Two plates, 12 mm apart, form the palm of a robot's claw, and this is the one below. Its datum is the claw's axis at the root of a flat tongue, 12 long and 12 thick, which has M3 threads 3 and 9 mm ahead, 14 to either side. Four fingers 11.7 thick swing between the plates on shoulder screws put in from above, with 4 mm shoulders that end at this plate and M3 threads 4 long; they stand 37 ahead and 36 to each side, and 34 ahead and 50 to each side. A crosshead 18 long and 30 wide slides between the plates, its centre 27 to 47 ahead. Each inner pivot takes up to 670 N, shared with the upper plate, and 67 N of payload hangs 126 ahead of the inner pivots. Outdoor use, 100 a year.

Everything here lies in one plane, so the part is a flat plate, laser-cut, with its small holes drilled in a jig. It is 4 mm thick because the shoulder screws' threads are 4 long. Those threads are cut straight into the plate, which saves four nuts below the claw. 7075-T6 gives them strength.

The outline widens from the tongue to carry the outer pivots at 50 mm. In the middle its nose runs to 60 mm ahead, since the crosshead's front edge gets to 56 and should stay supported.

The payload bends the palm at the tongue's end with 67 N × 0.151 m = 10 N m. With the plates' middles 16 mm apart, each takes about 630 N along its length, which is little for this section. Four 3.4 mm holes take the screws into the tongue. A 7 mm slot on each side removes weight between tongue and pivots.

The model, in FreeCAD:

```python
"""Lower palm plate. X runs ahead along the claw's axis, with the tongue's root at x = 174; Z points up from the plate's underside."""

import math
import FreeCAD as App
import Part
from FreeCAD import Vector

TONGUE = (174, 186)
PALM_T = 4
PALM_SCREWS = [(x, y) for x in (177, 183) for y in (-14, 14)]
FINGER_ROOT = (211, 36)
FINGER_PAIR = (-3, 14)
CLEAR = {2: 2.4, 2.5: 2.9, 3: 3.4, 4: 4.5, 5: 5.5, 6: 6.6, 8: 9}
BOTH = (-1, 1)


def shifted(points, by):
    return [(x + by[0], y + by[1]) for x, y in points]


def outline(points):
    """A polygon with rounded corners; a point's third number is its own radius."""
    arcs = []
    for i, (x, y, r) in enumerate(points):
        p = Vector(x, y, 0)
        u = (Vector(*points[i - 1][:2], 0) - p).normalize()
        v = (Vector(*points[(i + 1) % len(points)][:2], 0) - p).normalize()
        half_angle = u.getAngle(v) / 2
        setback = r / math.tan(half_angle)
        middle = p + (u + v).normalize() * (r / math.sin(half_angle) - r)
        arcs.append((p + u * setback, middle, p + v * setback))
    edges = []
    for i, arc in enumerate(arcs):
        edges.append(Part.Arc(*arc).toShape())
        edges.append(Part.LineSegment(arc[2], arcs[(i + 1) % len(arcs)][0]).toShape())
    return Part.Face(Part.Wire(edges))


def slot(a, b, width):
    a, b = Vector(*a, 0), Vector(*b, 0)
    along = (b - a).normalize() * (width / 2)
    side = Vector(-along.y, along.x, 0)
    return Part.Face(Part.Wire([
        Part.LineSegment(a - side, b - side).toShape(),
        Part.Arc(b - side, b + along, b + side).toShape(),
        Part.LineSegment(b + side, a + side).toShape(),
        Part.Arc(a + side, a - along, a - side).toShape(),
    ]))


def slab(face, z0, z1):
    """Extrudes the face from z0 to z1."""
    return face.translated(Vector(0, 0, z0)).extrude(Vector(0, 0, z1 - z0))


def bosses(d, z0, z1, at=((0, 0),)):
    return [Part.makeCylinder(d / 2, z1 - z0, Vector(x, y, z0)) for x, y in at]


FINGER_PIVOTS = [FINGER_ROOT, *shifted([FINGER_ROOT], FINGER_PAIR)]
pivot_hole = 3

half = [(TONGUE[0] + 0.3, 20, 8), (184, 44, 30), (204, 60, 9), (219, 54, 7), (220, 28, 12), (234, 15, 8)]
palm = slab(outline(half + [(x, -y, r) for x, y, r in half[::-1]]), 0, PALM_T)
cuts = []
for s in BOTH:
    cuts.append(slab(slot((189, s * 27), (197, s * 40), 7), -1, PALM_T + 1))
    cuts += bosses(pivot_hole, -1, PALM_T + 1, [(x, s * y) for x, y in FINGER_PIVOTS])
cuts += bosses(CLEAR[3], -1, PALM_T + 1, PALM_SCREWS)

result = palm.cut(cuts)
Part.show(result)
```
